A swivel in a pool robot's cable lets out twist. This part closes its fixed housing and holds the bearing and seal of the turning end. Heights are along the cable, in mm, from the outer face of the gland screw by which the cable's lead enters the housing; the housing itself starts at 5.

- Housing: ABS, rim at 92, outside Ø38, bore Ø32.4 at the rim. The joint must be watertight for good.
- Bearing: 12 × 21 × 5, from 85 to 90. The turning end pulls it upward with up to 40 N, the weight of the whole cable.
- Rotary seal: 12 × 22 × 7, above the bearing, wet side up.
- Turning end: shaft Ø12.3 at most; its shoulder, Ø24, starts at 100.8 and must not rub.
- Pool water.

One per robot, 5,000 a year.

The housing is ABS, so the cap is too, and the two can be welded for good. A spigot, 5 mm deep and tapering from 32.3 mm, centres it in the bore; its shoulder sits on the rim at the housing's 38 mm diameter.

The cap is injection moulded and parted at that shoulder. The bearing's seat is formed from below and the seal's from above, each open to its own half of the mould.

Between them stands an inner ledge, 2.6 mm thick, with a hole of at least 18 mm for the shaft. The bearing's outer ring pulls against it: 40 N on about 78 mm² is 0.5 MPa.

The seal's seat is 7.4 mm deep, so the 7 mm seal lies fully inside. The cap ends at 100, which leaves 0.8 mm to the turning shoulder. A ring-shaped recess between spigot and bearing seat avoids a thick section that would sink and spoil the seat.

The part in build123d (millimetres):

```python
"""Swivel cap."""

import math
from build123d import *

SEAL_D = 22
SWIVEL_R = 19
SWIVEL_TOP = 92


def outline(corners, at=0, inset=0, plane=Plane.XY):
    """A closed wire through corners (u, v, radius), moved in by inset, at a height above the plane."""
    points = [Vector(c[0], c[1], at) for c in corners]
    way = math.copysign(1, sum(a.cross(b).Z for a, b in zip(points, points[1:] + points[:1])))
    ends = []
    for k, p in enumerate(points):
        a, b = (p - points[k - 1]).normalized(), (points[(k + 1) % len(points)] - p).normalized()
        turn = math.atan2(a.cross(b).Z, a.dot(b))
        p += Vector(0, 0, way).cross(a + b) * (inset / (1 + a.dot(b)))
        r = corners[k][2] if len(corners[k]) > 2 else 0
        if r:
            r = max(r - inset * math.copysign(1, turn * way), 0.3)
            leg = r * math.tan(abs(turn) / 2)
            ends.append((p - a * leg, p + (b - a).normalized() * (r / math.cos(turn / 2) - r), p + b * leg))
        else:
            ends.append((p,))
    edges = []
    for here, there in zip(ends, ends[1:] + ends[:1]):
        edges += [Edge.make_three_point_arc(*here)] if len(here) > 1 else []
        edges.append(Edge.make_line(here[-1], there[0]))
    return Wire(edges).transform_shape(plane.reverse_transform)


def turned(section, plane=Plane.XY):
    """A section (radius, height, corner radius) revolved about the plane's normal."""
    return Solid.revolve(Face(outline(section, plane=Plane.XZ)), 360, Axis.Z).transform_shape(plane.reverse_transform)


r, top = SWIVEL_R, SWIVEL_TOP
with BuildPart() as cap:
    add(turned([(10.53, top - 7), (12.8, top - 7), (12.9, top - 0.5), (14.2, top - 0.5), (14.3, top - 5), (r - 3.2, top - 5), (r - 2.85, top), (r, top), (r - 0.3, top + 3, 1.5), (14, top + 3.4, 1), (13.6, top + 8), (SEAL_D / 2 + 0.03, top + 8),
                (SEAL_D / 2 - 0.05, top + 0.6), (9, top + 0.6), (9.1, top), (9.2, top - 2), (10.47, top - 2)]))

result = cap.part
```
